Each pole of a five-pole mains terminal needs a conductor that leads the current through the case's rear wall. Outside, an installer clamps a 6 mm² core under an M5 screw. Inside, up to two ring lugs sit on an upright M5 stud. The worst current is 35.7 A.

Datum: the outer screw's axis, at the wall's outer face.

A plastic body holds the part. Its pocket outside is 13.8 wide, from 6.2 above the axis to 13.8 below, with its floor 0.5 behind the datum. In that floor, round the axis, is a well 7.4 across and 2.2 deep. A slot 11.4 x 2.2, centred 9 below the axis, leads inward and ends 8.5 behind the datum. Its mouth is widened for a bend: a recess 11.9 wide and 2 deep in the floor, from 5.65 to 10.35 below the axis. The stud stands 20 behind the datum, and the barriers between poles end at 32.

The part must not shift when the installer pushes or pulls. Indoors; 50,000 a year.

One bent strip can be screw plate, lead-through and stud carrier at once, with no joint in the current's path. Brass conducts well, takes threads and is stiff enough to clamp on. Stamping makes the whole piece from strip, but for two small lugs that are raised later.

It is 11.2 x 2, which enters the 11.4 x 2.2 slot with 0.1 a side. The narrowest place is at the inner M5 hole: (11.2 - 5) x 2 = 12.4 mm², so 35.7 A gives 2.9 A/mm².

The installer's thread takes the full clamping force. A drawn collar, 1.8 long, makes it 3.8 deep, nearly five turns instead of two and a half; the collar sits in the body's well. The stud's thread stays plain, because head and nut clamp bar and lugs between them.

Pushed, the bar rests on the pocket's floor. Against pulling, a small lug is staked up 0.6 on each face, just behind the slot's end. This is done with the bar in the body, since over the lugs it is 3.2 thick and the slot is 2.2. The tail ends at 25.5, inside the barriers.

CAD program (build123d, mm):

```python
"""Terminal bar. The origin is the brief's datum; +Z points out of the case and +Y down."""

from build123d import *

POLE_SCREW_D = 5
BLOCK_DECK = -0.5
BAR_W, BAR_T, BAR_NOSE, BAR_KNEE, BAR_TAIL, BAR_LUG = 11.2, 2, 5.5, 9, 25.5, 20  # it stands nose up
BAR_COLLAR = 1.8
SLEEVE_REACH = 8.5
STAKE_W, STAKE_L, STAKE_H = 2.5, 1.5, 0.6  # a lug on each face, raised behind the sleeve
BAR_CORNER_R = 1
DOWN = (Align.CENTER, Align.CENTER, Align.MAX)
SIDES = (-1, 1)


def facing(at, way):
    """A place whose z axis points along way."""
    return Location(Plane(at, x_dir=(0, 1, 0) if way[0] else (1, 0, 0), z_dir=way))


def strip_section(plane, points, t, radius):
    """The edge of a bent strip t thick, whose middle runs through the points."""
    with BuildSketch(plane) as section:
        with BuildLine():
            FilletPolyline(*points, radius=radius + t / 2)
        trace(line_width=t)
    return section.sketch


def bar_section():
    level = BLOCK_DECK + BAR_T / 2
    return strip_section(Plane.YZ, [(-BAR_NOSE, level), (BAR_KNEE, level), (BAR_KNEE, -BAR_TAIL)], BAR_T, BAR_T)


def unstaked_bar():
    """A terminal bar as it is stamped: tapped M5 for the installer's screw outside, and inside for the screw that stands as the harness's stud."""
    with BuildPart() as bar:
        extrude(bar_section(), BAR_W / 2, both=True)
        fillet(bar.edges().filter_by(Axis.Y).group_by(Axis.Z)[0] + bar.edges().filter_by(Axis.Z).group_by(Axis.Y)[0], BAR_CORNER_R)
        with Locations((0, 0, BLOCK_DECK + BAR_T)):
            Cylinder((POLE_SCREW_D + BAR_T) / 2, BAR_T + BAR_COLLAR, align=DOWN)
            Cylinder(POLE_SCREW_D / 2, BAR_T + BAR_COLLAR, align=DOWN, mode=Mode.SUBTRACT)
        with Locations(facing((0, BAR_KNEE, -BAR_LUG), (0, 1, 0))):
            Cylinder(POLE_SCREW_D / 2, BAR_T, mode=Mode.SUBTRACT)
    return bar.part


with BuildPart() as bar:
    add(unstaked_bar())
    for side in SIDES:
        for start, rise, mode in ((SLEEVE_REACH, STAKE_H, Mode.ADD), (SLEEVE_REACH + STAKE_L, -STAKE_H, Mode.SUBTRACT)):  # the lug, and the nick that it comes from
            with BuildSketch(Plane((0, BAR_KNEE + side * BAR_T / 2, -start), x_dir=(0, 0, -1), z_dir=(side, 0, 0))) as wedge:
                Polygon((0, 0), (STAKE_L, 0), (0, rise), align=None)
            extrude(wedge.sketch, STAKE_W / 2, both=True, mode=mode)

result = bar.part
```
